A crane's hoist gearbox hangs on this part, beside the rope drum that it drives. Take the drum's axis as datum. The part stands on a base plate 640 mm high, whose face lies 201 mm from the axis. The gearbox has a 230 mm spigot, 5 mm long, and eight M16 threads on a 300 mm circle, the first at 22.5 degrees. Its housing reaches 195 mm from the axis toward the base plate. Its hollow shaft sits on the drum's shaft, which alone fixes its position; after welding, this part may be half a millimetre out. On the drum side, 36 mm are free from the gearbox's face. The brake can hold 9 kN·m, and the ropes then pull up with 27.8 kN at the axis. One per crane, 40 a year.

If the plate centred the gearbox as well, it would fight the drum's shaft. So the bore is 231.5 mm for the 230 mm spigot, and the bolt holes are 17.5 mm for M16. Both leave 0.75 mm all round: the gearbox finds its place on the shaft first, and then the bolts are tightened. No machining is needed after welding.

Each of the eight bolts carries 9 kN·m / (8 x 0.15 m) = 7.5 kN, and up to 3.5 kN more from the ropes. Clamping friction must hold this on a painted face, which is to be tested.

The plate is 19 mm S355. With 10 mm bolt heads it takes 29 of the 36 mm free beside the drum. It widens from 380 mm behind the axis to 600 mm at the base. Brake torque and rope pull bend that joint with 14.6 kN·m, only about 13 N/mm², and the long edge leaves plenty of weld. But the gearbox ends only 6 mm from the base plate, so the fillet on its side may have legs of 5 mm at most. Alone, that is too small for 19 mm plates: they chill the seam so fast that it may crack, and 6 mm is the usual least. So this edge, drawn square, must be bevelled 5 mm at 45 degrees on the gearbox's side before welding; the same fillet over the bevel then has a throat of 7 mm instead of 3.5 mm. The drum side has room for a fillet with 8 mm legs. Even with only 5 mm of throat counted on each side, the welds see about 24 N/mm² in bending.

The model, in build123d:

```python
"""Gear cheek."""

from build123d import *

def circle(diameter, count, start=0):
    return [tuple(Vector(diameter / 2, 0).rotate(Axis.Z, start + 360 * k / count))[:2] for k in range(count)]


Z = Vector(0, 0, 1)
T19 = 19.05
CLEAR = {3: 3.4, 4: 4.5, 5: 5.5, 6: 6.6, 8: 9, 10: 11, 12: 13.5, 16: 17.5, 20: 22, 24: 25}  # ISO 273
MAST_X = -570
MAST_D = 440
DRUM_X = -1010
HOIST_GEAR_BOLTS = circle(300, 8, 22.5)
HOIST_GEAR_SPIGOT = 230


def outline(points, radius=0):
    with BuildSketch() as sketch:
        with BuildLine():
            Polyline(*points, close=True)
        make_face()
        if radius:
            fillet(sketch.vertices(), radius)
    return sketch.sketch


def plate(sketch, thickness, z=0, mode=Mode.ADD):
    extrude(Plane.XY.offset(z) * sketch, thickness, dir=Z, mode=mode)


def drill(diameter, places=((0, 0),), depth=None):
    with Locations(*places):
        Hole(diameter / 2, depth)


def hoist_reach():
    """From the drum's axis to the face of the base plate."""
    return MAST_X - MAST_D / 2 - T19 - DRUM_X


with BuildPart() as cheek:
    plate(outline([(hoist_reach(), -300), (hoist_reach(), 300), (-120, 190), (-190, 120), (-190, -120), (-120, -190)]), T19)
    drill(HOIST_GEAR_SPIGOT + 1.5)  # the gearbox centres itself on the drum's shaft before its bolts are tightened
    drill(CLEAR[16], HOIST_GEAR_BOLTS)

result = cheek.part
```
